Pump about 10 m³/h of filtered pool water upward through a pool robot, from a motor that gives 0.17 N m at 2,850 rpm and 0.4 N m at the start. Heights count from the shoulder of its upright shaft. The shaft above it is 6 mm across with a flat that leaves 5.5 mm, and ends at 15 mm with an M3 thread. Water comes in from the sides of a fixed tube below 20 mm. The tube's bore is 49.5 mm there and narrows to 49 mm at 45 mm, where fixed guide vanes and their hub begin. The motor's neck ends 3 mm below the shoulder. Seen from above, the shaft turns anticlockwise. The water reaches 35 °C, and 40,000 are needed a year.

The free ring between hub and tube is about 1,750 mm², so 10 m³/h needs 1.6 m/s. A pitch of 58 mm at 47.5 turns a second would give 2.8 m/s without slip, which leaves a margin for losses; the flow must be tested.

Three blades sweep 100° each. Together they cover 300°, so they don't overlap and two plain mould halves can part between them. For that the hub is straight, 13 mm across, from 26 to 40 mm, and tapers only below and above. If it tapered both ways from 33 mm, halfway up the blades, each half would catch on it by about 0.12 mm. Measured upright, they thin from 3.6 mm at the hub to 1.4 mm at the tip.

PA6-GF30 is tough and stiff, but swells a little in water. At 47.6 mm across, the blades keep at least 0.7 mm to the tube.

The hub's socket fits the shaft and its flat. For its draft the socket widens by 0.14 mm a side toward its mouth, so the flat bears at its upper end first. If only the top 5 mm carry at the start, the loaded half bears 400 / (0.83 x 1.66 x 5) = 58 MPa; it would be 19 MPa if all 15 mm did. Moist PA6-GF30 breaks at about 100 MPa, so the socket should hold but may bed in; repeated starts must be tested. An M3 screw in a well clamps a 2.5 mm web on the shaft's end. The hub stops 1.3 mm under the guide hub.

The model, in FreeCAD:

```python
"""Propeller. Its socket fits the pump motor's shaft, 6 mm with a flat. The shaft's shoulder is at z = 168."""

import math
import FreeCAD as App
import Part
from FreeCAD import Vector

LEAST_DRAFT = 0.55
PUMP_STEP = 168
PUMP_END = 183
PUMP_SHAFT = 6
PUMP_FLAT = 5.5
VANE_Z = (213, 264)
BLADES, BLADE_SWEEP, BLADE_PITCH, PROP_Z, PROP_D, PROP_HUB = 3, 100, 58, 201, 47.6, 13
PROP_TOP, PROP_SEAT = VANE_Z[0] - 1.3, PUMP_END + 2.5
HUB_STRAIGHT = (PUMP_STEP + 26, PUMP_STEP + 40)  # both mould halves shape the hub here, so it has no taper


def rectangle(x0, x1, y0, y1, z):
    return Part.makePolygon([Vector(x0, y0, z), Vector(x1, y0, z), Vector(x1, y1, z), Vector(x0, y1, z), Vector(x0, y0, z)])


def turned(profile):
    """A (radius, z) outline revolved about an upright axis."""
    points = [Vector(r, 0, z) for r, z in profile]
    face = Part.Face(Part.makePolygon(points + points[:1]))
    return face.revolve(Vector(0, 0, 0), Vector(0, 0, 1), 360)


def post(z0, z1, d, draft=0):
    """An upright round bar, d across at z0; draft narrows it toward z1."""
    if not draft:
        return Part.makeCylinder(d / 2, abs(z1 - z0), Vector(0, 0, min(z0, z1)))
    end_radius = d / 2 - abs(z1 - z0) * math.tan(math.radians(draft))
    (low, low_radius), (high, high_radius) = sorted([(z0, d / 2), (z1, end_radius)])
    return Part.makeCone(low_radius, high_radius, high - low, Vector(0, 0, low))


def ring_of(shape, count, start=0):
    return [shape.rotated(Vector(0, 0, 0), Vector(0, 0, 1), start + 360 * k / count) for k in range(count)]


def d_bar(d, flat, z0, z1, draft=0):
    """A round bar with a flat toward +x; draft narrows it toward z1."""
    by = abs(z1 - z0) * math.tan(math.radians(draft))
    x = flat - d / 2
    block = Part.makeLoft([rectangle(-d, x, -d, d, z0), rectangle(-d + by, x - by, -d + by, d - by, z1)], True, True)
    return post(z0, z1, d, draft).common(block)


def helical_slab(r0, r1, above, below):
    """A strip of the propeller's helix; it lifts the water when it turns anticlockwise, seen from above."""
    angles = [BLADE_SWEEP / 2 * (k / 3 - 1) for k in range(7)]
    section = Part.makePolygon([Vector(r0, 0, below[0]), Vector(r1, 0, below[1]), Vector(r1, 0, above[1]),
                                Vector(r0, 0, above[0]), Vector(r0, 0, below[0])])
    sections = []
    for a in angles:
        place = App.Placement(Vector(0, 0, PROP_Z - BLADE_PITCH * a / 360), App.Rotation(Vector(0, 0, 1), a))
        sections.append(section.transformed(place.toMatrix()))
    return Part.makeLoft(sections, True, False, False, 8)


top = PROP_TOP
blades = ring_of(helical_slab(5, PROP_D / 2, (1.9, 0.7), (-1.9, -0.7)), BLADES)
hub = turned([(0, PUMP_STEP), (PROP_HUB / 2 - 0.6, PUMP_STEP), *((PROP_HUB / 2, z) for z in HUB_STRAIGHT), (PROP_HUB / 2 - 0.2, top), (0, top)])
propeller = hub.multiFuse(blades).removeSplitter()
for hollow in (d_bar(PUMP_SHAFT + 0.06, PUMP_FLAT + 0.06, PUMP_END, PUMP_STEP - 1, -LEAST_DRAFT),
               post(PUMP_END - 1, PUMP_END + 4, 3.3),
               post(PROP_SEAT, top + 1, 6.6, -LEAST_DRAFT)):
    propeller = propeller.cut(hollow)

result = propeller
Part.show(result)
```
